- Sets how much air a grill burner draws, and centres the burner's mouth on its gas jet.
- Datum: the mouth's centre, x into the burner.
- The burner tube is 19 mm across, with a 12 mm air window on each side at x = 10 and a 2.9 mm screw on top at x = 10.
- The jet is 9 mm across. It enters from the front and ends at x = 7; its last 5 mm taper to 4 mm.
- The tube passes the firebox wall at x = 21 through a 26 mm hole, which the part must not touch.
- A fitter adjusts the flame with the part, then locks it. It must never cut the air off completely.
- Hot, greasy surroundings.
- 40,000 a year.

A cup over the mouth does both jobs: its floor centres the jet and its wall covers the windows. It is drawn from 0.8 mm stainless 304 in several steps, since it is deeper than it is wide, then trimmed and pierced.

The cup is 20.8 mm across outside and 19.2 mm inside, so it turns freely on the tube. It is 26 mm long and passes the firebox hole with 2.6 mm all round. The tube's edge stops where the floor's corner radius begins.

The floor has a 9.6 mm hole, which leaves 0.3 mm round the jet. The jet's tapered nose finds this hole from up to 2.8 mm off centre.

Two 12 mm holes match the tube's windows. A slot, 3.2 mm wide, runs round the top under the screw. It allows about 30 degrees each way, which closes the windows to roughly half but never fully.

CAD program (FreeCAD, mm):

```python
"""Air shutter."""

import FreeCAD as App
import Part
from FreeCAD import Vector

THIN = 0.8
SHUTTER_D, SHUTTER_L, SHUTTER_R, SHUTTER_BORE = 20.8, 26, 3, 9.6
AIR_D = 12
AIR_AT = 10
SHUTTER_Z = AIR_AT + SHUTTER_R - SHUTTER_L


def make_round_bottomed(radius, length, fillet):
    """A cylinder from z = 0 down to z = -length, its bottom edge rounded."""
    body = Part.makeCylinder(radius, length, Vector(0, 0, -length))
    bottom = [e for e in body.Edges if e.CenterOfMass.z < -length + 0.01]
    return body.makeFillet(fillet, bottom)


def make_air_shutter():
    """A cup on the burner's mouth. It centres the orifice; turned under its screw, it covers more or less of the windows.
    Its open rim is at z = 0 and the burner's mouth at z = -23; z runs into the burner, and -y is up."""
    outside = make_round_bottomed(SHUTTER_D / 2, SHUTTER_L, SHUTTER_R)
    inside = make_round_bottomed(SHUTTER_D / 2 - THIN, SHUTTER_L - THIN, SHUTTER_R - THIN)
    bore = Part.makeCylinder(SHUTTER_BORE / 2, SHUTTER_L, Vector(0, 0, -SHUTTER_L - 1))
    cup = outside.cut(inside).cut(bore)
    windows = Part.makeCylinder(
        AIR_D / 2, 2 * SHUTTER_D, Vector(-SHUTTER_D, 0, SHUTTER_Z), Vector(1, 0, 0)
    )
    # slot for the screw
    slot = Part.makeBox(
        SHUTTER_D, 6, 3.2, Vector(-SHUTTER_D / 2, -SHUTTER_D / 2 - 3, SHUTTER_Z - 1.6)
    )
    return cup.cut(windows).cut(slot)


result = make_air_shutter()
Part.show(result)
```
